Back wall of an air conditioner that hangs on a control cabinet and cools the cabinet's air. In mm, x from the centre, z from the underside:
- Side walls 567.6 apart inside, with M5 screws 14 from their rear edges, z 14 to 1264 in steps of 250.
- Roof: underside at z 1298.8, with laps down the side walls to z 1280.
- Base pan (floor 2 thick) and inner floor: M5 threads at x ±120, z 14 and 429.
- Fan on a 392 × 302 plate centred at z 1095, withdrawn into the cabinet. Wheel and bracket need 342 × 254. M5 screws at x 0 and ±186, z 954 and 1236.
- Cooled air, 940 m³/h, leaves within x ±200, z 495 to 871, without condensate.
- Eight M8 bolts from the cabinet: x ±245, z 80, 350, 930, 1240.
- Two hooks, spot-welded to the panel's cabinet face at x ±220 to ±250, z 945 to 1045, first carry 93 kg.
- M20 cable gland: x -200, z 250.
- No opening passes a 12 mm finger.
- 400 yearly.

Air, cable and the unit's whole weight pass through this panel. It is 1.2 mm DC01, turret-punched because of its many slots, then bent and powder-coated. Each hook brings in 93 × 9.81 / 2 = 456 N.

The air leaves through 174 slots of 62 × 8 mm, too narrow for a finger. Together they open 0.086 m², so 0.26 m³/s passes at 3.0 m/s. The lowest slot starts at z 525, and the 30 mm sill below it holds condensate back.

The hatch is 352 × 262 mm, which clears the fan by 5 mm at each side and at least 4 mm above and below.

Side flanges 24 mm deep hold pressed-in nuts for the side screws. They start at z 4, above the base pan's floor, and end at z 1278, below the roof's laps. The panel has 0.6 mm of play at the sides and top for powder and folding scatter.

Eight 11 mm holes take blind M8 rivet nuts, since the fitter can't reach behind.

CAD program (build123d, mm):

```python
"""Rear panel. Lies against the cabinet wall: the cabinet fan's hatch above, the air's return below; the play at its flanges is caulked at the cold floor.

The solid lies flat: its y is the height from the underside, and its z runs from the cabinet wall into the unit.
"""

from collections import namedtuple
from build123d import *

UP = (Align.CENTER, Align.CENTER, Align.MIN)
RIGHT = (1, 0, 0)
FRONT = (0, -1, 0)
REAR = (0, 1, 0)
ABOVE = (0, 0, 1)
BOTH = (-1, 1)
WIDTH = 570
HEIGHT = 1300
SHEET = 1.2
HALF = WIDTH / 2
INNER = HALF - SHEET
PANEL_PLAY = 0.6  # a side, for 0.16 of powder and the scatter of the folds, where rear panel and base pan go into the welded case
PANEL_HALF = INNER - PANEL_PLAY
FLANGE = 24
FLANGE_HALF = HALF - 5  # half length of what spans the case between the sides' flanges
EDGE = 14  # from a panel's edge to its screws
REAR_SCREW_Z = [EDGE + 250 * k for k in range(6)]
CROSS_SCREW_X = (-120, 120)  # rear panel to base pan and cold floor
BRUSHED = 0.2  # cut edges of sheet and tube that a hand can meet are broken so far before coating
M5_CLEAR = 6
M5_CLINCH = 6.4
RIVET_NUT_HOLE = 11
FLOOR_Z = 440
LAP = 20
MOUNT_X, MOUNT_Z = 245, (80, 350, 930, 1240)  # M8 bolts from inside the cabinet
OUTLET_SLOT, OUTLET_PITCH, OUTLET_COUNT, OUTLET_Z = (62, 8), (66, 12), (6, 29), 697  # a sill of 30 keeps condensate from the lowest row
HATCH, FAN_PLATE, HATCH_SCREWS = (352, 262), (392, 302, 1), (372, 282)  # the cabinet fan comes out through the cabinet
SUPPLY_AT = (-200, 250)  # x and z of the supply gland in the rear panel
Fan = namedtuple("Fan", "d eye gap width motor can strap arm panel z")
CABINET = Fan(d=250, eye=173, gap=4, width=52, motor=92, can=42, strap=2, arm=127, panel=FAN_PLATE[2], z=1095)


def seat(point, way):
    """A place whose z axis points along way."""
    return Location(Plane(origin=point, z_dir=way))


def frame(origin, x_dir, z_dir):
    return Location(Plane(origin, x_dir, z_dir))


def within(place, seats):
    """Seats of the product, in the coordinates of the piece that stands at place."""
    return [place.inverse() * at for at in seats]


REAR_PANEL = frame((0, 0, 0), RIGHT, FRONT)
SIDE_SCREWS = [seat((s * HALF, -EDGE, z), (s, 0, 0)) for s in BOTH for z in REAR_SCREW_Z]
SILL_SCREWS = [seat((x, 0, EDGE), REAR) for x in CROSS_SCREW_X]
FLOOR_SCREWS = [seat((x, 0, FLOOR_Z - 11), REAR) for x in CROSS_SCREW_X]
HATCH_SEATS = [seat((k * HATCH_SCREWS[0] / 2, 0, CABINET.z + s * HATCH_SCREWS[1] / 2), REAR) for s in BOTH for k in (-1, 0, 1)]
MOUNT_NUTS = [seat((s * MOUNT_X, 0, z), REAR) for z in MOUNT_Z for s in BOTH]


def flange(length, leg, t):
    """A square bend of inner radius t along x with its leg up z; leg is a height, or the leg's outline."""
    if not isinstance(leg, list):
        leg = [(-length / 2, 2 * t), (length / 2, 2 * t), (length / 2, leg), (-length / 2, leg)]
    with BuildPart() as bent:
        with BuildSketch(Plane.YZ):
            with Locations((2 * t, 2 * t)):
                Circle(2 * t)
                Circle(t, mode=Mode.SUBTRACT)
            Rectangle(2 * t, 2 * t, align=Align.MIN, mode=Mode.INTERSECT)
            with Locations((2 * t, 0)):
                Rectangle(t, t, align=Align.MIN)
        extrude(amount=length / 2, both=True)
        with BuildSketch(Plane.XZ):
            Polygon(*leg, align=None)
        extrude(amount=t, dir=REAR)
    return bent.part


def folded(outline, t, flanges, edge_break=0):
    """A web on z = 0 with relieved flanges (from, to, leg) that rise from its edges, taken counter-clockwise."""
    with BuildPart() as panel:
        with BuildSketch():
            Polygon(*outline, align=None)
        extrude(amount=t, dir=ABOVE)
        for start, end, leg in flanges:
            run = Vector(end) - Vector(start)
            with Locations(frame(Vector(start) + run / 2, run, ABOVE)):
                Box(run.length + 2 * t, 6 * t, 2 * t, mode=Mode.SUBTRACT)
                add(flange(run.length, leg, t))
        if edge_break:
            chamfer(cut_outline(panel.part), edge_break)
    return panel.part


def cut_outline(panel):
    """The cut edges round both sides of a panel, followed from its web through the bends."""
    faces = panel.faces()
    skin, cut = list(faces.sort_by(SortBy.AREA)[-2:]), []
    for face in skin:
        for edge in face.outer_wire().edges():
            beyond = next(other for other in faces if other != face and edge in other.edges())
            if beyond.normal_at(edge @ 0.5).get_angle(face.normal_at(edge @ 0.5)) > 1:
                cut.append(edge)
            elif beyond not in skin:
                skin.append(beyond)
    return cut


def punched(size, t, edge_break):
    """An oblong opening in a sheet that lies on z = 0, with its edge broken on that side."""
    with BuildPart() as opening:
        Box(*size, 2 * t, align=UP)
        if edge_break:
            with BuildSketch():
                Rectangle(*[side + 2 * edge_break for side in size])
            extrude(amount=edge_break, taper=45)
    return opening.part


def oblong(x0, y0, x1, y1):
    return [(x0, y0), (x1, y0), (x1, y1), (x0, y1)]


edge_break = BRUSHED

top = HEIGHT - SHEET - PANEL_PLAY
with BuildPart() as panel:
    add(folded(oblong(-PANEL_HALF, 0, PANEL_HALF, top), SHEET, [
        ((PANEL_HALF, 4), (PANEL_HALF, top - LAP), FLANGE),
        ((FLANGE_HALF - 5, top), (5 - FLANGE_HALF, top), LAP),
        ((-PANEL_HALF, top - LAP), (-PANEL_HALF, 4), FLANGE)], edge_break))
    with Locations(SUPPLY_AT):
        Cylinder(20.3 / 2, 10, mode=Mode.SUBTRACT)  # gland hole M20
    for seats, d in ((SIDE_SCREWS + HATCH_SEATS, M5_CLINCH), (SILL_SCREWS + FLOOR_SCREWS, M5_CLEAR), (MOUNT_NUTS, RIVET_NUT_HOLE)):
        with Locations(*within(REAR_PANEL, seats)):
            Cylinder(d / 2, 10, mode=Mode.SUBTRACT)
    with Locations((0, CABINET.z)):
        add(punched(HATCH, SHEET, edge_break), mode=Mode.SUBTRACT)
    with Locations((0, OUTLET_Z)), GridLocations(*OUTLET_PITCH, *OUTLET_COUNT):
        add(punched(OUTLET_SLOT, SHEET, edge_break), mode=Mode.SUBTRACT)

result = panel.part
```
